On each side of a workshop press stand two flat columns, one behind the other, with 198 mm between their facing sides. A pin goes through both to carry the table, so they must stay in line and must not lean forward or back against each other. Design the member that joins them below the lowest pin. One design serves left and right, 1,200 a year.

- The columns are 90 mm wide and centred on the pin line.
- The lowest pin hole is 37 mm across, centred 522 mm above the floor.
- The table's rope lug moves past on the inboard side, up to 16 mm from the pin line. Outboard, on the press's right side, a 4 mm rope runs 30 mm from it.
- The pressing force runs down the columns; this piece isn't meant to carry it.
- Oily workshop, 5 to 40 °C.

What can go wrong here is a front column leaning against its rear one, which would put the pin holes out of line. A flat plate standing on edge between them resists that best. At 48 mm high and 6 mm thick it has 6 x 48³/12 = 55,300 mm⁴ in that direction; the same strip laid flat would have 864.

Its length is the 198 mm between the columns, and its ends are welded to them. Centred at 470 mm above the floor, its top edge is at 494, clear of the pin hole that starts at 503.5. Being only 6 mm thick, it keeps 13 mm from the passing rope lug and 25 mm from the rope.

Plain S235 will do, since it carries no pressing force. It is a laser-cut rectangle without holes, powder coated with the frame.

The part in build123d (millimetres):

```python
"""Tie, drawn lying flat: its length along x, its height along y. The origin is the middle of its inboard face, 470 above the floor and 3 inboard of the pin line."""

from build123d import *

POST_T = 15
FACE_Y = 114
INNER_Y = FACE_Y - POST_T
TIE_H = 48
TIE_T = 6


def outline(corners, plane=Plane.XY):
    """A closed outline through corners (x, y) or (x, y, radius)."""
    if sum(a[0] * b[1] - b[0] * a[1] for a, b in zip(corners, corners[1:] + corners[:1])) < 0:
        corners = corners[::-1]
    with BuildSketch(plane) as sketch:
        Polygon(*[c[:2] for c in corners], align=None)
        for x, y, radius in [c for c in corners if len(c) == 3]:
            fillet(sketch.vertices().sort_by_distance((x, y, 0))[0], radius)
    return sketch.sketch


def oblong(xs, ys, radius=0, plane=Plane.XY):
    corners = [(xs[0], ys[0]), (xs[1], ys[0]), (xs[1], ys[1]), (xs[0], ys[1])]
    return outline([(*c, radius) if radius else c for c in corners], plane)


def span(size):
    return -size / 2, size / 2


def block(xs, ys, zs, radius=0, mode=Mode.ADD):
    extrude(oblong(xs, ys, radius, Plane.XY.offset(zs[0])), zs[1] - zs[0], mode=mode)


with BuildPart() as part:
    block((-INNER_Y, INNER_Y), span(TIE_H), (0, TIE_T))

result = part.part
```
